Design the back plate of a three-pole disconnector, 3,000 a year, held upright on an indoor cabinet's wall by four M8 bolts on 230 x 330 mm. From the centre of those bolts, nine insulators stand at 0 and ±85 mm across and +131.5, +11 and -131.5 mm up, each on two M6 screws 50 mm apart across, with two M5 screws 16 mm apart upright that a driver must reach from behind; two shaft brackets take M6 screws at ±110 mm across, 68 and 88 mm up, and an M8 earth bolt sits at +107, -38 mm. All seat 16 mm off the wall with screw ends up to 12.4 mm behind that plane, one bracket brings about 1.2 kN square to the wall, the plate may weigh 2 kg, and the maker's multi-stage press tools take only about 200 mm.

Insulators, brackets and earth bolt need one stiff plane at little weight. A flat 3 mm steel plate of 264 x 364 mm would weigh 264 x 364 x 3 x 7.85/10⁶ = 2.3 kg, over the limit. The base is therefore a pan of 1.52 mm S355, about 1.3 kg, stiffened by a 13 mm rim, a field raised 3 mm further and three grooves 2.5 mm deep.

At 16 mm, the field keeps the deepest screw end 3.6 mm off the wall. The wall closes off the back, so the screw holes are clearance holes over nuts welded behind. Nine slots, 12 x 28 mm, let a driver through to the M5 screws.

The plate is too long for the multi-stage tools, so it is laser-blanked and then pressed. Ribs sloped at 35° and 18 mm corners let the sheet form without tearing. With dry contacts the rim is estimated at 0.9 of yield, which a test must confirm.

The model, in CadQuery:

```python
"""Base."""

from math import radians, sqrt, tan
import cadquery as cq

M6_HOLE = 6.6
M8_HOLE = 9
BASE_W, BASE_H, BASE_T, BASE_R, BASE_Z = 264, 364, 1.52, 18, 192
RIM, RIM_R = 13, 3.1
FIELD, FIELD_W, FIELD_H, FIELD_CORNER = 16, 241, 340, 30
GROOVE_W, GROOVE_L, GROOVE_DEEP = 23, 280, 2.5
RIB_SLOPE, RIB_R = 35, 2.3
MOUNT_W, MOUNT_H = 230, 330
PITCH = 85
POLES = (-PITCH, 0, PITCH)
TOP_ROW, MID_ROW, LOW_ROW = BASE_Z + 131.5, 203, BASE_Z - 131.5
EARTH_X = 107
EARTH_Z = 154
ACCESS_W = 12  # a slot behind each insulator lets a driver reach the post screws
EAR_PITCH = 50
POST_SCREWS = 16  # two M5 from inside the insulator
SHAFT = cq.Vector(68, 270)
BRACKET_SCREW_X, BRACKET_SCREWS = 110, 20
INSULATORS = [(x, z) for z in (TOP_ROW, MID_ROW, LOW_ROW) for x in POLES]
EAR_HOLES = [(x + s * EAR_PITCH / 2, z) for x, z in INSULATORS for s in (-1, 1)]
BRACKET_HOLES = [(s * BRACKET_SCREW_X, SHAFT.y + k * BRACKET_SCREWS / 2) for s in (-1, 1) for k in (-1, 1)]


def pan(inset):
    """All that lies behind the base's front face (inset 0) or its back face (inset BASE_T)."""
    shift, run = inset * tan(radians(RIB_SLOPE / 2)), (FIELD - RIM) / tan(radians(RIB_SLOPE))
    convex, concave = RIB_R + BASE_T - inset, RIB_R + inset
    grow = run - shift  # from the field's top outline to its foot
    outline = (
        cq.Sketch()
        .rect(FIELD_W + 2 * grow, FIELD_H + 2 * grow)
        .vertices()
        .chamfer(FIELD_CORNER + (2 - sqrt(2)) * grow)
        .reset()
        .vertices()
        .fillet(6 + grow)
        .reset()
    )
    field = (
        cq.Workplane("XY", origin=(0, 0, RIM - inset))
        .placeSketch(outline)
        .extrude(FIELD - RIM, taper=90 - RIB_SLOPE)
    )
    grooves = (
        cq.Workplane("XY", origin=(0, 0, FIELD - inset))
        .rarray(PITCH, 1, 3, 1)
        .slot2D(GROOVE_L + 2 * shift, GROOVE_W + 2 * shift, 90)
        .extrude(-GROOVE_DEEP, taper=90 - RIB_SLOPE)
    )
    # the foot of the field and the floors of the grooves, but not the rim's edge
    feet = cq.selectors.BoxSelector(
        (-BASE_W / 2 + 6, -BASE_H / 2 + 6, RIM - inset - 0.2),
        (BASE_W / 2 - 6, BASE_H / 2 - 6, FIELD - GROOVE_DEEP - inset + 0.2),
        boundingbox=True,
    )
    return (
        cq.Workplane("XY")
        .box(BASE_W - 2 * inset, BASE_H - 2 * inset, RIM - inset, centered=(True, True, False))
        .edges("|Z")
        .fillet(BASE_R - inset)
        .faces(">Z")
        .edges()
        .fillet(RIM_R + BASE_T - inset)
        .union(field)
        .cut(grooves)
        .edges(feet)
        .fillet(concave)
        .faces(">Z")
        .edges()
        .fillet(convex)
    )


holes = (
    cq.Workplane("XY")
    .rarray(MOUNT_W, MOUNT_H, 2, 2)
    .circle(M8_HOLE / 2)
    .extrude(FIELD)
)
earth_hole = (
    cq.Workplane("XY")
    .pushPoints([(EARTH_X, EARTH_Z - BASE_Z)])
    .circle(M8_HOLE / 2)
    .extrude(FIELD)
)
screw_holes = (
    cq.Workplane("XY")
    .pushPoints([(x, z - BASE_Z) for x, z in EAR_HOLES + BRACKET_HOLES])
    .circle(M6_HOLE / 2)
    .extrude(FIELD)
)
access_slots = (
    cq.Workplane("XY")
    .pushPoints([(x, z - BASE_Z) for x, z in INSULATORS])
    .slot2D(POST_SCREWS + ACCESS_W, ACCESS_W, 90)
    .extrude(FIELD)
)

result = (
    pan(0)
    .cut(pan(BASE_T))
    .cut(holes)
    .cut(earth_hole)
    .cut(screw_holes)
    .cut(access_slots)
)
```
